Where a 5 mm round supply lead enters a cleaning robot, something must guard it against the edge of the hole and keep drips out. The hole is 10.6 mm across and split along its middle between two housing halves. From the outer skin, the wall's inner face lies 2 mm in at the top of the hole, sloping to 2.8 mm in at the tops of the ribs, and a fixed stop 4.8 mm in; between them two ribs, 5 mm to each side of the axis, end 4.6 mm below it. There is 21 mm of width inside. The lead bends and twists in use, but a clamp further in takes its pull. We need 60,000 a year.

The lead must bend at the hole without chafing, so the piece is soft: TPE, injection moulded. Its 4.9 mm bore is 0.1 mm tight on the lead, which keeps drips from running in along it.

A round neck of 10.8 mm lies in the split hole and is 2.8 mm long. The hole is 10.6 mm, so the closing halves squeeze the neck by 0.2 mm. A neck of 10.5 mm would be 0.1 mm loose there, and water could creep in round it. Behind it lies a flange of 14 x 9 mm, 1.8 mm thick. It is wider than the hole, so the lead can't draw it out, and the stop behind keeps it from being pushed in. Neck and flange together take 4.6 mm of the 4.8 mm there.

The flange has flat sides for a reason: its lower edge stands on the two ribs with 0.1 mm to spare, so a twisted lead can't turn it. Closing the housing traps it, with no fastener. A 0.25 mm chamfer breaks the outer edge.

The part in CadQuery (millimetres):

```python
"""Grommet. Its axis is z, the outer face at z = 0."""

import cadquery as cq

GROMMET_D, LEAD_D = 10.8, 5  # the housing's 10.6 hole squeezes the neck by 0.2, which keeps water out
GROMMET_NECK = 2.8
GROMMET_FLANGE = 1.8
GROMMET_HALF = 4.5

# keeps it in and from turning
flange = (
    cq.Workplane("XY", origin=(0, 0, -GROMMET_NECK))
    .rect(14, 2 * GROMMET_HALF)
    .extrude(-GROMMET_FLANGE)
    .edges("|Z")
    .fillet(1.5)
)

grommet = (
    cq.Workplane("XY")
    .circle(GROMMET_D / 2)
    .extrude(-GROMMET_NECK)
    .faces(">Z")
    .edges()
    .chamfer(0.25)
    .union(flange)
    .faces(">Z")
    .workplane(origin=(0, 0, 0))
    .hole(LEAD_D - 0.1)
)

result = grommet
```
